- Straight outer tube of a robot's forearm, between the wrist joint and the elbow bend.
- Datum: the wrist joint's face, z toward the elbow. The bend's shoulder is at z 459. Both are 90 mm across, and the tube should run flush between them.
- Permanent joints: a sleeve 86.3 mm across at z 33 to 58, and a spigot of the same size at z 434 to 459. Each takes two 4 mm cross pins, at z 50 and 442, at 240° and 300°.
- At z 0 to 6 the wrist's flange, 86.3 mm across, seals in the tube with an O-ring.
- Two M4 screws at z 15 and 25 must be reachable from outside at 22°. A soft blind grommet, bought for a 20 mm hole, closes the way in afterwards.
- Peak bending 204 Nm, twist 70 Nm.
- Mass below 0.8 kg; IP54; 1,000 a year.

Flush ends fix the outside at 90 mm, and the mass fixes the wall. In 6061 a 2 mm wall comes to about 0.67 kg, while 3 mm would be 1.0 kg. Drawn tube already has this form, so it needs no casting die, only turning at the ends and a few holes.

Both ends are bored to 86.5 mm, which leaves 0.1 mm a side for epoxy round the sleeve and the spigot, and a true bore for the O-ring. The wall there is 1.75 mm. With 204 Nm on that ring, 10.5 cm³, the stress is 19 MPa.

A 20 mm hole at z 20 opens the way to both M4 screws. It lies ahead of the bonded sleeve, in a part of the tube that only covers, so it doesn't weaken the link. One jig drills the pin holes at both ends, which keeps wrist and elbow in line. The tube is 0.15 mm short at each end, so it can't hold the joints apart.

The part in FreeCAD (millimetres):

```python
"""Forearm."""

import math
import FreeCAD as App
import Part
from FreeCAD import Vector

FOREARM = 586
EDGE = 0.4  # lead-in on pilots and seats, and break of outer edges
WRIST_REACH = 55  # joint axis to the branch's face
BEND_REACH = 72
FORE_D, FORE_WALL, FORE_SEAT, FORE_LAP = 90, 2, 86.5, 25
FORE_LENGTH = FOREARM - BEND_REACH - WRIST_REACH
CLAMP_FROM = 10
CLAMP_LENGTH = 20
CLAMP_SLIT = 2
CLAMP_FLOOR = CLAMP_FROM + CLAMP_LENGTH + CLAMP_SLIT + 1
ACCESS, ACCESS_ANGLE = 20, 307  # plugged hole in the tube, through which a key reaches the two M4 screws
CLAMP_TURN = 75
FORE_PIN, FORE_PIN_AT, FORE_PINS = 4, 17, [240, 300]  # cross pins clock bend and clamp in the tube and back up the epoxy; flush and painted over
FORE_GAP = 0.15  # at each end of the tube


def polar(r, angle, z=0):
    return Vector(r * math.cos(math.radians(angle)), r * math.sin(math.radians(angle)), z)


def broken(corners):
    """A closed outline of (r, z); a third number chamfers that corner."""
    points = []
    for before, (r, z, *size), after in zip(corners[-1:] + corners, corners, corners[1:] + corners[:1]):
        for other in (before, after) if size else ():
            share = size[0] / math.dist((r, z), other[:2])
            points.append((r + (other[0] - r) * share, z + (other[1] - z) * share))
        points += [] if size else [(r, z)]
    return points


def turned(corners):
    points = [Vector(r, 0, z) for r, z in broken(corners)]
    face = Part.Face(Part.makePolygon(points + points[:1]))
    return face.revolve(Vector(0, 0, 0), Vector(0, 0, 1), 360)


def bore(angle, z, d, depth, above=0):
    """The tool for a radial hole from the tube's outside inward."""
    return Part.makeCylinder(d / 2, depth + above, polar(FORE_D / 2 - depth, angle, z), polar(1, angle))


def forearm_outline():
    outside, seat, hole, low, high = FORE_D / 2, FORE_SEAT / 2, FORE_D / 2 - FORE_WALL, FORE_GAP, FORE_LENGTH - FORE_GAP
    near, far = CLAMP_FLOOR + FORE_LAP + 0.5, FORE_LENGTH - FORE_LAP - 0.5
    return [(seat, low, 0.7), (outside, low, EDGE), (outside, high, EDGE), (seat, high, EDGE), (seat, far), (hole, far), (hole, near), (seat, near)]


def make_forearm():
    tube = turned(forearm_outline())
    holes = []
    for a in FORE_PINS:
        holes.append(bore(a, CLAMP_FLOOR + FORE_PIN_AT, FORE_PIN, 2 * FORE_WALL, above=1))
        # the bend's shoulder, with z pointing back to the wrist
        holes.append(bore(180 - a, FORE_LENGTH - FORE_PIN_AT, FORE_PIN, 2 * FORE_WALL, above=1))
    holes.append(bore(CLAMP_TURN + ACCESS_ANGLE, CLAMP_FROM + CLAMP_LENGTH / 2, ACCESS, 3 * FORE_WALL, above=1))
    return tube.cut(holes)


result = make_forearm()
Part.show(result)
```
